- Job: the visible top of a tabletop air-pump unit, touched and wiped daily. Millimetres from the case centre, z from the table.
- Lower shell: 122 × 118 rounded rim at z 26; towers end at (±24, ±47), z 34. Their 2.9 screws reach z 41.5.
- Panel with film: 94 disc, flat 45.3 in front of centre, 1.7 thick, flush with the top at z 48.
- Control board: upper face z 38.9; 2.2 screws at (±42, −10), (±33, 30).
- On the board: digits, 45 × 13 in all, centred at (0, 6.5), up to z 45.9; 3 mm lamps at x −6.5, 0, 6.5, y 30, up to z 44.2; 7 mm key springs at x −25, 0, 25, y −22 and at (±17.5, −7), which touch the film.
- Speaker: 20 diameter, face at (38, −30), z 41.8.
- Seam openings: 29.5 × 8 in front; 5.4 necks at y 5.7 left, −5 right, with 12 × 6 flanges.
- Yearly need: 20,000.

The panel must lie flush, so the top has a recess 1.7 mm deep and 0.2 mm larger all round, with a 2 mm ceiling left beneath it. ABS suits a gloss face, moulded in a polished cavity and gated at the back.

The digits reach above the ceiling's underside, so they stand in one 46 × 14 mm window. The lamps end 0.1 mm under the ceiling and shine through 4 mm holes; the key springs pass through holes of 7.8 mm.

All fixings hang from the ceiling and draw toward the seam: four 5.8 mm bosses for the case screws, four of 4.8 mm for the board, and a ring for the speaker. Seven 1.2 mm sound holes sit at (40, −33), just outside the panel, which would otherwise cover them.

Half openings at the seam close round the front slot and both necks. Ribs come down on the flanges with 0.05 mm clearance, so a turned plug can't twist them.

The model, in FreeCAD:

```python
"""Upper shell."""

import math

import FreeCAD as App
import Part
from FreeCAD import Vector

DRAFT = 1
SEAM_Z, TOP_Z, WALL = 26, 48, 2
UPPER_ROWS = [(0, 61, 59, 3), (6, 60.4, 58.4, 3), (12, 58.9, 56.9, 3), (16.5, 56.5, 54.5, 2.9), (19.5, 53.5, 52, 2.65), (21.3, 50.5, 49.8, 2.3), (22, 48, 48, 2)]
UPPER_ROOM = [(-1, 59, 57, 3), (5.5, 58.4, 56.4, 3), (11.2, 57, 55, 3), (15.3, 54.8, 52.8, 2.9), (18.3, 51.7, 50.3, 2.65)]
CEILING_Z = SEAM_Z + UPPER_ROOM[-1][0]
PANEL_D, PANEL_FLAT, PANEL_T, MASK_T = 94, 45.3, 1.5, 0.2
RECESS_Z = TOP_Z - PANEL_T - MASK_T
DIGITS = [(x, 6.5) for x in (-17.5, -5.3, 5.3, 17.5)]
DIGIT_W, DIGIT_L, DIGIT_H = 10, 13, 7
LAMPS = [(x, 30) for x in (-6.5, 0, 6.5)]
KEYS = [(x, -22) for x in (-25, 0, 25)] + [(x, -7) for x, _ in DIGITS[::3]]  # power, mirror, start; the levels of grip and stretch
KEY_D, LAMP_D = 7, 3
SOUND_AT, SOUND_D, SOUND_PITCH = (40, -33), 1.2, 2.4
PORT_W = 29.5
PORT_H = 8
JACK_Y = 5.7
NOZZLE_Y = -5
NECK = 5.4
SIDE_X = UPPER_ROWS[0][1]
FLANGE_W = 12
FLANGE_H = 6
BOSS_D = 5.8
PILOT_D = 2.3
SMALL_BOSS = 4.8
SMALL_PILOT = 1.8
TOWERS = [(x, y) for x in (-24, 24) for y in (-47, 47)]
TOWER_Z = 34
BOARD_Z = RECESS_Z - 0.4 - DIGIT_H
BOARD_SCREWS = [(-42, -10), (42, -10), (-33, 30), (33, 30)]
SPEAKER_AT = (38, -30, CEILING_Z - 2.5)


def superellipse(z, a, b, n):
    turns = [k * math.pi / 16 for k in range(32)]
    radii = [(abs(math.cos(t)) ** n + abs(math.sin(t)) ** n) ** (-1 / n) for t in turns]
    points = [Vector(a * r * math.cos(t), b * r * math.sin(t), SEAM_Z + z) for t, r in zip(turns, radii)]
    curve = Part.BSplineCurve()
    curve.interpolate(Points=points, PeriodicFlag=True, Parameters=[float(k) for k in range(33)])
    return Part.Wire([curve.toShape()])


def bowl(rows, grow=0):
    wires = [superellipse(z + math.copysign(grow, z) * (k == len(rows) - 1), a + grow, b + grow, n) for k, (z, a, b, n) in enumerate(rows)]
    return Part.makeLoft(wires, True, False, False, 8)


def post(at, z, to, diameter, taper=DRAFT / 2):
    """From z up or down to another height; it narrows on its way, or widens if taper is negative."""
    length = abs(to - z)
    end_radius = diameter / 2 - length * math.tan(math.radians(taper))
    return Part.makeCone(diameter / 2, end_radius, length, Vector(at[0], at[1], z), Vector(0, 0, to - z))


def panel_recess(grow, z, height):
    radius, flat = PANEL_D / 2 + grow, PANEL_FLAT + grow
    half = math.sqrt(radius ** 2 - flat ** 2)
    left, right = Vector(-half, -flat, z), Vector(half, -flat, z)
    outline = Part.Wire([
        Part.LineSegment(left, right).toShape(),
        Part.Arc(right, Vector(0, radius, z), left).toShape(),
    ])
    return Part.Face(outline).extrude(Vector(0, 0, height))


def panel_windows(grow, z, height):
    w = 2 * DIGITS[-1][0] + DIGIT_W + 2 * grow
    l = DIGIT_L + 2 * grow
    window = Part.makeBox(w, l, height, Vector(-w / 2, DIGITS[0][1] - l / 2, z))
    window = window.makeFillet(0.5, [e for e in window.Edges if e.BoundBox.ZLength > height / 2])
    return [window] + [Part.makeCylinder(LAMP_D / 2 + grow, height, Vector(x, y, z)) for x, y in LAMPS]


def seam_notches():
    """Both shells close round the port plate, the mirror socket and the nozzle."""
    y, r = -53, PORT_H / 2
    s = PORT_W / 2 - r
    slot = Part.Wire([
        Part.LineSegment(Vector(-s, y, SEAM_Z - r), Vector(s, y, SEAM_Z - r)).toShape(),
        Part.Arc(Vector(s, y, SEAM_Z - r), Vector(s + r, y, SEAM_Z), Vector(s, y, SEAM_Z + r)).toShape(),
        Part.LineSegment(Vector(s, y, SEAM_Z + r), Vector(-s, y, SEAM_Z + r)).toShape(),
        Part.Arc(Vector(-s, y, SEAM_Z + r), Vector(-s - r, y, SEAM_Z), Vector(-s, y, SEAM_Z - r)).toShape(),
    ])
    notches = [Part.Face(slot).extrude(Vector(0, -8, 0))]
    for side, y in ((-1, JACK_Y), (1, NOZZLE_Y)):
        notches.append(Part.makeCylinder(NECK / 2 + 0.06, 6, Vector(side * (SIDE_X - 4), y, SEAM_Z), Vector(side, 0, 0)))
    return notches


def rectangle(x, y, z, w, l):
    corners = [(-1, -1), (1, -1), (1, 1), (-1, 1), (-1, -1)]
    return Part.makePolygon([Vector(x + i * w / 2, y + j * l / 2, z) for i, j in corners])


def rib(x, y, w, l, edge, root):
    grow = abs(root - edge) * math.tan(math.radians(0.6))
    return Part.makeLoft([rectangle(x, y, edge, w, l), rectangle(x, y, root, w + 2 * grow, l + 2 * grow)], True, True)


def flange_ribs(root):
    edge = SEAM_Z + math.copysign(FLANGE_H / 2 + 0.05, root - SEAM_Z)
    return [rib(side * (SIDE_X - 3.5), y + end * (FLANGE_W / 2 - 1), 6, 0.6 * WALL, edge, root) for side, y in ((-1, JACK_Y), (1, NOZZLE_Y)) for end in (-1, 1)]


def make_upper_shell():
    parts = flange_ribs(TOP_Z)
    parts += [post(at, TOWER_Z, TOP_Z, BOSS_D, -DRAFT / 2) for at in TOWERS]
    parts += [post(at, BOARD_Z, TOP_Z, SMALL_BOSS, -DRAFT / 2) for at in BOARD_SCREWS]
    parts.append(post(SPEAKER_AT, SPEAKER_AT[2], TOP_Z, 20, -DRAFT))
    fittings = parts[0].multiFuse(parts[1:])
    fittings = fittings.cut(post(SPEAKER_AT, SPEAKER_AT[2], TOP_Z, 17.4, DRAFT))
    fittings = fittings.common(bowl(UPPER_ROOM, WALL / 2))

    shell = bowl(UPPER_ROWS).cut(bowl(UPPER_ROOM))
    shell = shell.multiFuse(fittings.Solids)
    shell = shell.cut(panel_recess(0.2, RECESS_Z, 3))

    windows = panel_windows(0.5, CEILING_Z - 1, 4)
    windows += [Part.makeCylinder(KEY_D / 2 + 0.4, 4, Vector(x, y, CEILING_Z - 1)) for x, y in KEYS]
    shell = shell.cut(windows)

    centre = Vector(*SOUND_AT, SPEAKER_AT[2])
    sound = [Part.makeCylinder(SOUND_D / 2, 8, centre)]
    for k in range(6):
        turn = math.radians(15 + 60 * k)
        sound.append(Part.makeCylinder(SOUND_D / 2, 8, centre + Vector(SOUND_PITCH * math.cos(turn), SOUND_PITCH * math.sin(turn), 0)))
    shell = shell.cut(sound)

    shell = shell.cut([post(at, TOWER_Z, CEILING_Z - 0.5, PILOT_D + 0.1) for at in TOWERS])
    shell = shell.cut([post(at, BOARD_Z, CEILING_Z + 0.3, SMALL_PILOT) for at in BOARD_SCREWS])
    return shell.cut(seam_notches())


result = make_upper_shell()
Part.show(result)
```
